Where a thin probe arm meets its hub, it needs a stiffer root. The arm is a 3 mm tube with a 0.5 mm wall, carrying two wires that are 1.6 mm wide together. Distances count outward along the arm's line from the hub's axis. The hub has a 5.05 mm hole with a shoulder at 5 mm and its mouth at 9.9 mm, and the arm's first bend begins at 53 mm. A side force of 2 N at the arm's far end brings 0.24 N m to the hub's face. Hub and arm are stainless steel, and the part stands in air that is being measured, so it should be small. The yearly need is thirty.

A short sleeve of 5 mm bright stainless bar fits the hub's hole as drawn, so the lathe only drills, counterbores, chamfers and parts it off.

It is 20 mm long: 4.9 mm in the hub and about 15 mm outside, which ends far short of the bend. From the outer end a 3.05 mm counterbore takes the arm for 15 mm. The last 5 mm keep only a 2.2 mm hole for the wires, and the step is the arm's stop. It lies just outside the hub's face, so the section with the largest moment has the thick wall.

There 0.24 N m on 11.8 mm³ gives 20 MPa; the bare arm would see 113 MPa. The highest stress now lies in the arm just beyond the sleeve. The arm rises steeply after its bend, so 0.23 N m is left there, and on the tube's 2.13 mm³ that gives 108 MPa. The sleeve thus stiffens the arm but hardly raises the force it can bear. Stainless steel softened by brazing yields at about 200 MPa, so 2 N leaves a factor of about 1.8. Over the outer part, the sleeve alone has about eight times the arm's stiffness, which reduces the sway at the far end. A 0.3 mm chamfer at each end and a small countersink at the mouth help entry and brazing.

The part in OpenSCAD (millimetres):

```openscad
// Ferrule. Stiffens the root of a probe arm. z = 0 is its inner end, 5 mm from the hub's axis, and +z points outward along the arm.

$fn = 96;

ARM_GAP = 0.05;
WIRE_HOLE = 2.2;
ARM_MOUTH = 0.2;
ARM_D = 3;
FERRULE_D = 5;
FERRULE_L = 20;
FERRULE_EDGE = 0.3;
FERRULE_SEAT = 15;

module ferrule() {
    r = FERRULE_D / 2;
    wire_r = WIRE_HOLE / 2;
    arm_r = (ARM_D + ARM_GAP) / 2;

    rotate_extrude()
        polygon([
            [wire_r, 0],
            [r - FERRULE_EDGE, 0],
            [r, FERRULE_EDGE],
            [r, FERRULE_L - FERRULE_EDGE],
            [r - FERRULE_EDGE, FERRULE_L],
            [arm_r + ARM_MOUTH, FERRULE_L],
            [arm_r, FERRULE_L - ARM_MOUTH],
            [arm_r, FERRULE_L - FERRULE_SEAT],
            [wire_r, FERRULE_L - FERRULE_SEAT]
        ]);
}

ferrule();
```
